This arched handle lifts a pool cleaner with 70 N, and under water it must float upright whenever the cleaner stands still, after leaning up to 55° either way under way. Take the middle of its pivot axis as datum. Its ends turn in half-round bearings of 18.5 mm bore at x ±114, under caps 19.8 mm wide that rise 15 mm. A jet head turns between the legs, sweeping a radius of 91 mm. Into each inner end of the pivots snaps a 12.9 mm plug with a flat 4.8 mm off its axis and a catch 12 mm deep. On each leg a sliding lock, 34.5 mm from the axis when released, travels 9.5 mm inward. Its two sprung hooks are 16.2 mm apart outside and 18 mm over the barbs, and a small cam between them needs something to click against. Sun and chlorine; the hull is 273 mm wide; 100,000 a year.

It has to be strong for the hand and light for the water. ASA alone sinks slightly, so the arch holds a tub for closed-cell foam 6 mm thick. Some 4,300 mm² of it lifts about 0.25 N at 89 mm from the axis, or 18 N mm at full lean. Two holes in the tub's inner edge let water in and out round the foam. A separate ASA lid, 2.2 mm thick, is welded on to keep the foam in.

The rest is an H-section with rims 8 mm high on a 2.5 mm web: stiff, and free of thick spots that would sink in the mould. The arch is 264 mm wide outside and 195 mm inside, clear of the head.

Each leg forks round its cap with a window 21 mm wide, bridged by a hollow 18 mm journal. The journal's bore has a flat that keys the plug. Further out, two rails take the lock's hooks, and a sprung tongue between them clicks behind its cam. The mould parts in the middle plane, with one side core per bore.

CAD program (FreeCAD, mm):

```python
"""Handle, drawn lying flat: origin in the middle of the pivot axis, x along it, y out from it (up when the handle stands upright)."""

import FreeCAD as App
import Part
from FreeCAD import Vector
from math import radians, tan

DRAFT = 0.6
PIVOT_X = 114
JOURNAL_R = 9
RIM = 4
WEB = 1.25
ARCH_OUT = [(131.8, 0), (132, 26), (131, 45), (125.5, 62), (114.5, 78), (97, 92.5), (74, 101.5), (38, 108.5), (0, 110.5)]
ARCH_IN = [(97.5, 0), (97.5, 26), (96, 42), (89, 54), (76, 64.5), (41, 72), (0, 75)]
FLOAT_HALF, FLOAT_Z, FLOAT_HOLE_X = 75.5, (-7, 2.5), 66
JOURNAL_X, BORE_R, KEY_FLAT, KEY_LONG = (95.5, 132.5), 6.5, 4.8, 12
WINDOW_HALF = 10.5
RAIL_X, RAIL_Y, RAIL_Z, TONGUE_HALF, CLICK_Y = 8.2, (27, 44.6), -2.2, 2.5, 29.5  # the lock's rails and its detent


def both(points):
    """A right half's points and their mirror images, from right to left."""
    return points + [(-x, y) for x, y in reversed(points) if x]


def flipped(shape):
    return shape.mirror(Vector(0, 0, 0), Vector(1, 0, 0))


def paired(*shapes):
    """Shapes on the right, and their mirror images on the left."""
    return [*shapes, *map(flipped, shapes)]


def moved_in(points, inset):
    """Points of an anticlockwise curve, each moved to its left."""
    points = [Vector(x, y, 0) for x, y in points]
    curve = Part.BSplineCurve()
    curve.interpolate(Points=points)
    edge = curve.toShape()
    return [p + Vector(0, 0, 1).cross(edge.tangentAt(curve.parameter(p))) * inset for p in points]


def polygon(points, z=0, inset=0):
    """An anticlockwise polygon at height z."""
    points = [Vector(x, y, z) for x, y in points]
    corners = []
    for a, b, c in zip(points[-1:] + points[:-1], points, points[1:] + points[:1]):
        m, n = (Vector(0, 0, 1).cross(q - p).normalize() for p, q in ((a, b), (b, c)))
        corners.append(b + (m + n) * (inset / (1 + m.dot(n))))
    return Part.makePolygon(corners + corners[:1])


def drawn(points, z0, z1, draft=DRAFT, inset=0):
    """A polygon drawn from z0 to z1, narrowing by its draft."""
    lean = abs(z1 - z0) * tan(radians(draft))
    return Part.makeLoft([polygon(points, z0, inset), polygon(points, z1, inset + lean)], True, True)


def block(x0, x1, y0, y1, z0, z1, draft=DRAFT):
    return drawn([(x0, y0), (x1, y0), (x1, y1), (x0, y1)], z0, z1, draft)


def along_x(shape):
    """A shape drawn along z, laid along x: its x and y become y and z."""
    return shape.transformed(App.Placement(Vector(0, 0, 0), App.Rotation(Vector(1, 1, 1), 120)).toMatrix())


def spline(points):
    curve = Part.BSplineCurve()
    curve.interpolate(Points=points, Parameters=[float(i) for i in range(len(points))])
    return curve.toShape()


def arch(inset, z):
    """The handle's outline."""
    outer = [Vector(p.x, p.y if p.y > 1 else -inset, z) for p in moved_in(both(ARCH_OUT), inset)]
    inner = [Vector(p.x, p.y if p.y > 1 else -inset, z) for p in moved_in(both(ARCH_IN), -inset)]
    return Part.Wire([spline(outer), Part.makeLine(outer[-1], inner[-1]), spline(inner), Part.makeLine(inner[0], outer[0])])


def band(*levels):
    return Part.makeLoft([arch(inset, z) for inset, z in levels], True, True)


def float_zone(inset, z0, z1, draft=1):
    return drawn([(-FLOAT_HALF - 3, 45), (FLOAT_HALF + 3, 45), (FLOAT_HALF - 3, 120), (-FLOAT_HALF + 3, 120)], z0, z1, draft, inset)


back, lid = FLOAT_Z
handle = band((1, -RIM), (0.3, -RIM + 1), (0, 0), (0.3, RIM - 1), (1, RIM))
handle = handle.cut([band((2.9, way * WEB), (2.5, way * (RIM + 1))) for way in (1, -1)])

# the float: a tub in the middle of the arch
handle = handle.fuse(band((1.2, back), (0.5, back + 1), (0.1, -1)).common(float_zone(0, 0, back)))
handle = handle.fuse(band((1.5, 0), (1.5, lid)).common(float_zone(0, 0, lid)))
handle = handle.cut(float_zone(-0.3, lid, RIM + 1))
handle = handle.cut(band((2.7, back + 2.2), (2.5, lid + 1)).common(float_zone(2.4, lid + 1, back)))

# two holes in its inner edge let the water in and out round the foam
handle = handle.cut(paired(block(FLOAT_HOLE_X - 2.5, FLOAT_HOLE_X + 2.5, 60, 74, lid + 1, 0.2, 3)))

# each leg forks round its cap; rails in the window carry the lock
rails = Part.makeBox(31, RAIL_Y[1] - RAIL_Y[0], -RAIL_Z, Vector(PIVOT_X - 15.5, RAIL_Y[0], RAIL_Z))
handle = handle.fuse(paired(rails))
window = Part.makeBox(2 * WINDOW_HALF, RAIL_Y[0] + 5, 2 * RIM, Vector(PIVOT_X - WINDOW_HALF, -5, -RIM))
gap = Part.makeBox(2 * RAIL_X, RAIL_Y[1], 2 * RIM, Vector(PIVOT_X - RAIL_X, 0, -RIM))
handle = handle.cut(paired(window, gap))

# between the rails a sprung tongue clicks behind either end of the lock's cam
y = CLICK_Y
profile = [(y - 1.2, -WEB), (RAIL_Y[1], -WEB), (RAIL_Y[1], WEB), (y + 0.9, WEB), (y + 0.2, WEB + 0.7), (y - 0.2, WEB + 0.7), (y - 1.2, WEB - 0.3)]
corners = [Vector(PIVOT_X - TONGUE_HALF, v, w) for v, w in profile]
tongue = Part.Face(Part.makePolygon(corners + corners[:1])).extrude(Vector(2 * TONGUE_HALF, 0, 0))
handle = handle.fuse(paired(tongue))

length = JOURNAL_X[1] - JOURNAL_X[0]
journal = Part.makeCylinder(JOURNAL_R, length, Vector(JOURNAL_X[0], 0, 0), Vector(1, 0, 0))
journal = journal.makeFillet(0.8, [e for e in journal.Edges if isinstance(e.Curve, Part.Circle)])
bore_r = BORE_R + 0.35
bore = Part.makeCone(bore_r, bore_r - length * tan(radians(0.54)), length, Vector(JOURNAL_X[1], 0, 0), Vector(-1, 0, 0))
bore = bore.cut(along_x(block(KEY_FLAT + 0.15, 9, -9, 9, JOURNAL_X[0] + KEY_LONG, JOURNAL_X[0] - 1, -DRAFT)))
handle = handle.fuse(paired(journal)).removeSplitter()
handle = handle.cut(paired(bore))

result = handle.removeSplitter()
Part.show(result)
```
